The jack's lift arm has two upright cheeks, 8 mm S355, with their inner faces 44 mm apart. We want a piece that joins them along the top, so that they act as one beam and do not twist.

From the arm's pivot, with the arm lowered: a 40 mm pivot tube is centred there. The cheeks' upper edges leave the tube falling forward at 39.7 degrees. They turn through an 80 mm radius, about a corner 60 mm ahead and 17 mm below, then run on falling at 3 degrees. The piece should finish flush with these edges. The saddle's carrier begins 212 mm ahead and must not be touched.

A load of 29.4 kN hangs on the arm 234.5 mm ahead of the pivot, which stretches the upper side. That is 5.1 kN·m at the corner. One per jack, 50,000 a year.

A single bent strip does this: 5 mm S355, 44 mm wide, so that it drops between the cheeks and is welded along both edges. Lying at the top, it adds section where the arm is stretched most, and closes the two cheeks into a channel.

Its rear end lies against the pivot tube, almost tangent to it, so it can be welded there and passes its pull on without a kink. The front end stops about 9 mm short of the carrier.

There is one bend. Its inside radius is 80 mm, or 16 times the thickness, so the steel is strained little and the pull turns gently. With no holes and a constant width, the piece suits a progressive die, with the blanks lying across the strip. It is painted with the arm after welding.

The model, in CadQuery:

```python
"""Arm back."""

import math
import cadquery as cq

PIVOT = cq.Vector(0, 106)
ARM_HALF = 22
BACK_KNEE, BACK_R, BACK_T = cq.Vector(58, 84) - PIVOT, 80, 5
BACK_LEGS = ((58, 140.3), (145, -3))  # length and direction from the knee; the rear leg ends on the hub
BACK_W = 2 * ARM_HALF


def polar(length, degrees):
    angle = math.radians(degrees)
    return cq.Vector(length * math.cos(angle), length * math.sin(angle))


def back_line(t):
    """The arm's back, t above its underside, from the pivot: rear end, the bend's three points, front end."""
    (rear, steep), (front, flat) = BACK_LEGS
    middle, radius = (steep + flat) / 2, BACK_R + BACK_T - t
    centre = BACK_KNEE + polar((BACK_R + BACK_T) / math.sin(math.radians(steep - flat) / 2), middle)
    points = (
        BACK_KNEE + polar(rear, steep) + polar(t, steep - 90),
        centre + polar(radius, steep + 90),
        centre + polar(radius, middle + 180),
        centre + polar(radius, flat - 90),
        BACK_KNEE + polar(front, flat) + polar(t, flat + 90),
    )
    return [(p.x, p.y) for p in points]


under, top = back_line(0), back_line(BACK_T)[::-1]

result = (
    cq.Workplane("XY")
    .moveTo(*under[0])
    .lineTo(*under[1])
    .threePointArc(under[2], under[3])
    .lineTo(*under[4])
    .lineTo(*top[0])
    .lineTo(*top[1])
    .threePointArc(top[2], top[3])
    .lineTo(*top[4])
    .close()
    .extrude(BACK_W / 2, both=True)
)
```
